As a prosthetic knee bends, this rod pushes the piston of its air cylinder down. Positions in mm from the upper pin, x forward, z up, knee straight.
- Upper pin: 3 mm, fixed in a slot of the head 6.4 wide.
- Lower pin: 3 mm, at (25.2, -47.3), in the piston rod's fork, 6.4 wide, with its floor 4.3 from the pin.
- Both pins turn in bought lined bushes, 4.5 outside and 6 long.
- In the way: an 8 mm axle that crosses the head at (4.2, -10.5). The rod must pass behind it and stay clear as it swings backward from there, seen from the head.
- Force: up to 960 N along the line of the pins, at every step.
- Some damp reaches it. 1,000 a year.

The line between the pins passes only 1.2 mm from the axle's centre, so a straight rod is impossible. This one is hooked round the back of the axle, with 1.4 mm of air.

The hook pays for that in bending. Its middle runs 9.6 mm off the line of force, and its section is 6 × 6 mm: 960 × 9.6 / 36 = 256 MPa, plus 27 MPa of direct stress. The curve raises the inner edge to about 360 MPa. Aluminium would soon crack at that stress, repeated step after step. Plate of 450 HB has ample reserve, comes hard and needs no heat treatment after milling.

That reserve holds only while the steel is free of rust: damp would pit a bare rod, and cracks start from pits. So the rod gets a zinc flake coating of about 0.01 mm, cured below 250 °C so that the plate stays hard. It is blasted clean first, not pickled: acid, like zinc plating, could charge steel this hard with hydrogen and make it brittle. The bores are masked to keep their size, and the pressed bushes cover them.

The 6 mm thickness matches the bushes and, with the coating on, leaves 0.19 mm a side in both slots. The eyes have a radius of 3.8 mm: 1.55 mm of wall round the bush, and 0.49 mm clear of the fork's floor once coated. All edges are chamfered by 0.3 mm.

The model, in build123d:

```python
"""Connecting rod, lying flat: the upper pin's axis is x = y = 0, x is forward, y is up (the brief's z), and the thickness runs from z = 0 to 6."""

import cmath
import math
from collections import namedtuple
from build123d import *

Eye = namedtuple("Eye", "x z r")  # a circle that an outline wraps round; hollow if r is negative


def between(p, q):
    return (q[0] - p[0], q[1] - p[1])


# These three are (x, z) from the foot of the knee, on the shin tube's axis; the outline below takes them from the upper pin
PIVOT_B = (-21, 173.3)  # axle B, the 8 mm one in the way
PIN_E = (-25.2, 183.8)  # connecting rod on the head
PIN_F = (0, 136.5)  # connecting rod on the piston rod
LEAD_IN = 0.3  # chamfer of all edges, those of the bores too
CONROD_B, CONROD_F = between(PIN_E, PIVOT_B), between(PIN_E, PIN_F)
CONROD_T, CONROD_EYE, BUSH_D = 6, 3.8, 4.5  # before coating: zinc flake adds 0.01 to every face but the masked bores
HOOK_IN, HOOK_OUT, HOOK_END = 5.4, 11.4, (1.6, -23.3, 20)  # round the back of axle B
CONROD_OUTLINE = [Eye(0, 0, CONROD_EYE), Eye(*CONROD_B, HOOK_OUT), HOOK_END, Eye(*CONROD_F, CONROD_EYE), Eye(*CONROD_B, -HOOK_IN)]


def outline(corners):
    """A face of lines and arcs, anticlockwise: (x, z) is a sharp corner, (x, z, r) a rounded one, an Eye a circle to wrap."""
    spots = [(complex(*c[:2]), c.r if isinstance(c, Eye) else 0) for c in corners]
    ways = [(q - p) / abs(q - p) * cmath.exp(-1j * math.asin((s - r) / abs(q - p))) for (p, r), (q, s) in zip(spots, spots[1:] + spots[:1])]
    bends = []
    for corner, (centre, r), way_in, way_out in zip(corners, spots, ways[-1:] + ways, ways):
        turn = cmath.phase(way_out / way_in)
        if r:
            turn %= math.copysign(math.tau, r)
        elif len(corner) == 3:
            r = math.copysign(corner[2], turn)
            centre += way_in * r * (1j - math.tan(turn / 2))
        bends.append([centre - 1j * way_in * r * cmath.exp(1j * turn * k) for k in (0, 0.5, 1)])
    edges = []
    for bend, following in zip(bends, bends[1:] + bends[:1]):
        start, middle, end, onward = [(p.real, p.imag) for p in (*bend, following[0])]
        if math.dist(start, end) > 1e-6:
            edges.append(Edge.make_three_point_arc(start, middle, end))
        if math.dist(end, onward) > 1e-6:
            edges.append(Edge.make_line(end, onward))
    return Face(Wire(edges))


with BuildPart() as rod:
    extrude(outline(CONROD_OUTLINE), amount=CONROD_T)
    with Locations((0, 0), CONROD_F):
        Hole(BUSH_D / 2)
    chamfer(rod.edges().filter_by(Axis.Z, reverse=True), LEAD_IN)

result = rod.part
```
